The shell is the roof and both sides of a cage for two stacked SFP modules, and carries all its other pieces; 200,000 are needed a year. From the rear cover's inner face (x) and the roof's outside (z), the mouth is at 61.2 and the board at 24.2, with five plated 1.05 mm holes a side from x = 18.8 at a pitch of 7.75; the ports are 14.0 wide, and divider tabs 1.8 x 0.4 pass each side at x = 34.1 and 47.7, z = 9.4 and 14.8, pulling forward with up to 180 N. The connector slides in from the rear on side tracks that end at x, z = 5.45, 6.6 and 10.25, 3.75, neighbouring flanges have windows at x, z = 2.3, 4.7 and 17.4; 24.7 and 40.3, 21.9; 51.0, 5.9 and 18.3; and on the roof at x = 2.9, and air must reach two 1.5 W modules. The rear cover has slots 1.8 wide for lugs, at z = 12.1 on each side and in the middle of the roof; the divider's nose has a lug of 1.7 x 0.4 a side, at the mouth and z = 12.1; and the bottom plate, 0.25 thick, lies on the board from x = 14.4 to the mouth, with a tab under each wall at x = 20.8.

One strip of 0.25 nickel silver, folded into a U in a progressive die and nickel plated, gives roof, sides and pins without a joint. Ten pins grow from the lower edges. Each eye is about 1.2 wide, so it springs into its 1.05 hole, and a 1.6 shoulder stops it on the board.

Two tabs a side fold inward for the housing's tracks and stop the connector going forward. Thirteen lanced barbs, 0.3 high, catch the neighbours' windows, so no screws or rivets are needed.

The slits are 1.9 x 0.55 for tabs of 1.8 x 0.4. If four tabs carry the whole pull, they bear on the slit ends with 180 / (4 x 0.4 x 0.25) = 450 MPa; this needs a test. Round vents of 2.0 in roof and sides let air in and stay small against the signals' wavelength.

The model, in CadQuery:

```python
"""Shell, drawn upside down: the roof's outside lies on z = 0 and the pins point up."""

from math import asin, cos
import cadquery as cq

T, R = 0.25, 0.25  # sheet, and its inside bend radius
PORT_W, PORT_H = 14.0, 8.95  # SFP cage, SFF-8432
L, W, H = 61.2, PORT_W + 2 * T, 24.2
MID, DECK = H / 2, T + PORT_H
LAP = 0.05  # play under a flange and in a slot
SEAT = 0.1  # a wall ends this far from the sheet whose bend rests on it
RELIEF, PUNCH_R = 0.3, 0.12
LUG_W = 1.7  # lugs that locate the rear cover and the divider's nose
VENT, VENT_Y = 2.0, 3.9
VENT_XS, BETWEEN_XS = (7.3, 16.2, 24.8, 33.5, 41.5), (20.6, 28.4, 37.7, 45.3)
SIDE_VENTS = {2.3: (*VENT_XS[2:], 49.5), 6.1: BETWEEN_XS, 11.9: VENT_XS, 17.6: VENT_XS, 20.2: (11.5, *BETWEEN_XS)}  # z: x
ROOF_PITCH, ROOF_ROWS = 8.5, (((0,), 6.9, 6), ((-VENT_Y, VENT_Y), 11.0, 5))  # y, first x, count
PIN_XS = [18.8 + 7.75 * k for k in range(5)]
PIN_H, PIN_BULGE, PIN_SHOULDER = 2.8, 1.3, 1.6
PIN_SIDE = ((0.35, 0), (0.35, 0.25, 0.2), (0.74, PIN_BULGE, 1.8), (0.12, PIN_H, 0.1))
PIN_EYE = ((0, 0.1, 0.11), (0.37, PIN_BULGE, 1.5), (0, 2.5, 0.11), (-0.37, PIN_BULGE, 1.5))
BARB_H = 0.3
KEY_TABS, KEY_W, KEY_WINDOW = ((5.5, 6.65), (10.3, 3.8)), 3.1, 1.6  # tabs that hold the housing: x of the rear edge, z of the face toward the roof
KEY_Y = 5.8  # how far in they reach
PLATE_REAR = 14.4
EAR_XS = (24.7, 40.3)
PLATE_BARB_Z, PLATE_BARB = 21.9, (1.3, 1.0)  # width, length
REST_X, REST_W = 20.8, 1.3  # middle and width of the bottom plate's tab that rests on the wall
COVER_BARB_X, COVER_BARB_ZS, ROOF_BARB_X, COVER_BARB = 2.3, (4.7, 17.4), 2.9, (1.6, 1.4)
DECK_T = 0.4
TAB_XS = (34.1, 47.7)
TAB_W = 1.8
STRAP_BARB_X, STRAP_BARB_Z, STRAP_BARB = 51.0, 5.9, (1.2, 1.0)


def outline(*corners):
    """A face through corners (u, v) or (u, v, radius)."""
    points = [c[:2] for c in corners]
    face = cq.Sketch().polygon([*points, points[0]])
    for u, v, r in [c for c in corners if len(c) == 3]:
        face = face.reset().vertices(cq.selectors.NearestToPointSelector((u, v, 0))).fillet(r)
    return face.reset()


def symmetric(side):
    return outline(*side, *[(-u, *rest) for u, *rest in reversed(side)])


def side_barbs(places, toward, size):
    """Barbs on both sides of the shell: a plane (z out of the wall, y toward the barb's tip), width and length."""
    return [
        (cq.Plane((x, s * W / 2, z), cq.Vector(*toward).cross(cq.Vector(0, s, 0)), (0, s, 0)), *size)
        for x, z in places
        for s in (-1, 1)
    ]


COVER_BARBS = side_barbs([(COVER_BARB_X, z) for z in COVER_BARB_ZS], (1, 0, 0), COVER_BARB)
COVER_BARBS += [(cq.Plane((ROOF_BARB_X, 0, 0), (0, 1, 0), (0, 0, -1)), *COVER_BARB)]
PLATE_BARBS = side_barbs([(x, PLATE_BARB_Z) for x in EAR_XS], (0, 0, -1), PLATE_BARB)
STRAP_BARBS = side_barbs([(STRAP_BARB_X, z) for z in (STRAP_BARB_Z, H - STRAP_BARB_Z)], (-1, 0, 0), STRAP_BARB)
BARBS = COVER_BARBS + PLATE_BARBS + STRAP_BARBS


def barb(width, length):
    tip = length * (cos(asin(BARB_H / length)) - 0.5)
    return (
        cq.Workplane("YZ")
        .polyline([(-length / 2, -T), (tip, BARB_H - T), (tip, BARB_H), (-length / 2, 0)])
        .close()
        .extrude(width / 2, both=True)
    )


edge = H - T - SEAT
pins = [(x, H) for x in PIN_XS]

# outline of the sides, with lug and pins
sides = (
    cq.Workplane("XZ")
    .moveTo(SEAT, 0).rect(L - SEAT, edge, centered=False).extrude(W, both=True)
    .moveTo(SEAT, edge).rect(PLATE_REAR - 2 * SEAT, H - edge, centered=False).extrude(W, both=True)
    .moveTo(PIN_XS[0], edge).rect(REST_X + REST_W / 2 - PIN_XS[0], SEAT, centered=False).extrude(W, both=True)
    .moveTo(PIN_XS[-1], edge).rect(L - PIN_XS[-1], SEAT, centered=False).extrude(W, both=True)
    .moveTo(-T, MID - LUG_W / 2).rect(T + SEAT, LUG_W, centered=False).extrude(W, both=True)
    .pushPoints([(x, (edge + H) / 2) for x in PIN_XS]).rect(PIN_SHOULDER, H - edge).extrude(W, both=True)
    .pushPoints(pins).placeSketch(symmetric(PIN_SIDE)).extrude(W, both=True)
    .pushPoints(pins).placeSketch(outline(*PIN_EYE)).extrude(W, both=True, combine="cut")
)
sides = (
    sides.pushPoints([(x, z) for z, xs in SIDE_VENTS.items() for x in xs])
    .circle(VENT / 2)
    .extrude(W, both=True, combine="cut")
    # slits for the divider
    .pushPoints([(x, MID + s * (MID - DECK - DECK_T / 2 + LAP)) for x in TAB_XS for s in (-1, 1)])
    .rect(TAB_W + 2 * LAP, DECK_T + 3 * LAP)
    .extrude(W, both=True, combine="cut")
    .pushPoints([(L, MID)])
    .rect(2 * DECK_T, LUG_W + 2 * LAP)
    .extrude(W, both=True, combine="cut")
)
above = T + R + RELIEF / 2
key_window = cq.Sketch().rect(KEY_W + 2 * RELIEF, KEY_WINDOW + above).vertices().fillet(PUNCH_R).reset()
sides = (
    sides.pushPoints([(x + KEY_W / 2, z + (above - KEY_WINDOW) / 2) for x, z in KEY_TABS])
    .placeSketch(key_window)
    .extrude(W, both=True, combine="cut")
)

section = symmetric(((W / 2, 0, R + T), (W / 2, H + PIN_H), (PORT_W / 2, H + PIN_H), (PORT_W / 2, T, R)))
shell = cq.Workplane("YZ", origin=(-T, 0, 0)).placeSketch(section).extrude(L + T).intersect(sides)

for x, z in KEY_TABS:
    top = z + T + R + RELIEF
    tab = outline(
        (PORT_W / 2, top),
        (PORT_W / 2, z + T, R),
        (KEY_Y, z + T),
        (KEY_Y, z),
        (W / 2, z, R + T),
        (W / 2, top),
    )
    key = cq.Workplane("YZ", origin=(x, 0, 0)).placeSketch(tab).extrude(KEY_W)
    shell = shell.union(key).union(key.mirror("XZ"))

# the roof's lug
shell = shell.union(cq.Workplane("XY").moveTo(-T, -LUG_W / 2).rect(T + SEAT, LUG_W, centered=False).extrude(T))
shell = shell.cut(
    cq.Workplane("XY")
    .pushPoints([(x + k * ROOF_PITCH, y) for ys, x, count in ROOF_ROWS for y in ys for k in range(count)])
    .circle(VENT / 2)
    .extrude(T)
)

for plane, width, length in BARBS:
    shell = shell.cut(cq.Workplane(plane).rect(width, length).extrude(-T))
    shell = shell.union(cq.Workplane(obj=barb(width, length).val().moved(plane.location)))

result = shell
```
